- Tips a lift's safety pawl into engagement and returns it after release.
- Datum: the pivot axis and the pawl's mid-plane.
- Sits on a neck 24 mm in diameter, from 28.5 to 48.5 mm beside the mid-plane. A 15 mm ear fills the space inboard of it, reaching no more than 28 mm above the axis.
- The pawl is 25 mm thick. Its flat back lies 20 mm behind the axis and runs to 55 mm above it.
- A fixed plate's face lies 30 mm in front of the axis, above and below.
- The spring must push the pawl's upper part forwards with at least 0.7 N·m engaged, and no more than 1.5 N·m with the pawl swung back 24 degrees.
- Thousands of cycles a year, damp air.
- 1,000 a year.

The neck invites a torsion spring, coiled from 2.5 mm spring wire and blackened. Fitted, the coil has 29 mm mean diameter and just over four turns. It takes less than 15 mm of the 20 mm neck and leaves room inside as it winds tighter.

One leg runs 45 mm straight and rests on the fixed plate below the axis. The other leaves the coil for 35 mm, bends through a 5 mm radius and runs 26 mm along the axis. This hook passes over the ear and lies behind the pawl, 37 mm above the pivot, across almost half its thickness.

The rate is about 1.0 N·m per radian. Coiled to be wound 50 degrees when fitted, the spring gives 0.86 N·m, and 1.3 N·m with the pawl back. Bending stress is then about 890 MPa, moderate for spring wire.

The program draws the spring as coiled, before it is fitted. Coiled to its fitted shape it would give no torque engaged, against the 0.7 N·m needed, and only 0.4 N·m with the pawl back. So it is coiled 50 degrees more open: 1,420 degrees of coil instead of 1,470, at 30 mm mean diameter, and the free hook stands 50 degrees further forward.

The part in CadQuery (millimetres):

```python
"""Pawl spring, drawn as coiled, not as fitted.

z runs along the pivot axis towards the pawl, from 44 mm beside the pawl's mid-plane.
With x forwards and y up, the spring is fitted turned 19.8 degrees about z, from x towards y,
and its hook is wound a further 50 degrees the same way, to lie behind the engaged pawl.
"""

from math import cos, radians, sin
import cadquery as cq

TORSION_WIRE, TORSION_R, TORSION_PITCH, TORSION_TURN, TORSION_LEGS, TORSION_HOOK = 2.5, 15, 3, 1420, (45, 35), (5, 26)


def polar(r, angle):
    return r * cos(radians(angle)), r * sin(radians(angle))


height, (bend, hook) = TORSION_PITCH * TORSION_TURN / 360, TORSION_HOOK
start = cq.Vector(TORSION_R, -TORSION_LEGS[0], 0)
coil = cq.Wire.makeHelix(TORSION_PITCH, height, TORSION_R).Edges()[0]
leg = cq.Edge.makeLine(start, coil.startPoint())

# second leg, bent up into the hook
out, up = cq.Vector(*polar(1, TORSION_TURN + 90)), cq.Vector(0, 0, 1)
bend_start = coil.endPoint() + out * TORSION_LEGS[1]
bend_mid = bend_start + out * (bend * sin(radians(45))) + up * (bend * (1 - cos(radians(45))))
bend_end = bend_start + out * bend + up * bend
wire = cq.Wire.assembleEdges(
    [
        leg,
        coil,
        cq.Edge.makeLine(coil.endPoint(), bend_start),
        cq.Edge.makeThreePointArc(bend_start, bend_mid, bend_end),
        cq.Edge.makeLine(bend_end, bend_end + up * hook),
    ]
)

result = (
    cq.Workplane("ZX", origin=start.toTuple())
    .circle(TORSION_WIRE / 2)
    .sweep(wire, transition="transformed")
)
```
